In a toggle latch, a threaded M5 × 0.8 rod pulls on the lever through a swivelling cross-piece. That cross-piece is your part.

Datum: its own axis, at the middle between the lever's two arms. The arms' inner faces are 6.1 mm either side, each arm is 2 mm thick, and each has a 3.4 mm hole on the axis. One arm stands ajar until your part is in, and is then closed over its end. The rod crosses the axis at right angles at the middle. It is screwed in from one side, by hand, and must stay adjustable through the part for the life of the latch.

The part swings over a floor 6.1 mm below its axis, with screw heads up to 1.2 mm proud, so keep within 4.5 mm of the axis. It turns in the arms at every opening, some ten times a day, unoiled and sometimes wet. The rod pulls 980 N at worst, shared by the two arms. Yearly need 300,000; cost matters.

The shape is a barrel with a journal at each end. At 300,000 a year it is cold headed from C10C, which costs much less than turning it from bar. The cross hole is then drilled and tapped, and the part zinc plated. The thread is tapped 0.1 mm oversize so that the plated rod still turns by hand.

The barrel is 8.5 mm in diameter, which leaves 1.75 mm beside the M5 thread and clears the screw heads. It is 11.8 mm long, 0.2 mm short of each arm. A 6 mm countersink on the rod's side helps the thread to start.

The journals are 3.2 mm, with 0.2 mm of play. Each takes 490 N: 61 MPa in shear and, with the barrel pushed against one arm, 490 × 1.4 / 3.22 = 213 MPa in bending at the far root. That is why the roots have a 0.2 mm radius. At 16.5 mm over all, the journals fill the arms' whole thickness.

CAD program (CadQuery, mm):

```python
"""Trunnion."""

import cadquery as cq

PLAY = 0.2  # of a pin that turns in a punched hole
JOURNAL_HOLE = 3.4
BARREL_D, BARREL_L = 8.5, 11.8
JOURNAL_D, TRUNNION_L = JOURNAL_HOLE - PLAY, 16.5
EDGE_BREAK, LEAD_IN_D = 0.2, 6
ROOT_R = 0.2  # of the journals
THREAD_D = 5

barrel = (
    cq.Workplane("XY")
    .cylinder(BARREL_L, BARREL_D / 2)
    .edges("%CIRCLE")
    .chamfer(EDGE_BREAK)
)
journals = (
    cq.Workplane("XY")
    .cylinder(TRUNNION_L, JOURNAL_D / 2)
    .edges("%CIRCLE")
    .chamfer(EDGE_BREAK)
)

trunnion = (
    barrel.union(journals)
    .edges("%CIRCLE")
    .filter(
        lambda e: e.radius() < JOURNAL_D / 2 + ROOT_R
        and abs(e.Center().z) < BARREL_L / 2 + ROOT_R
    )
    .fillet(ROOT_R)
)
trunnion = (
    trunnion.copyWorkplane(cq.Workplane("ZY", origin=(-BARREL_D / 2, 0, 0)))
    .pushPoints([(0, 0)])
    .cskHole(THREAD_D, LEAD_IN_D, 90)
)

result = trunnion
```
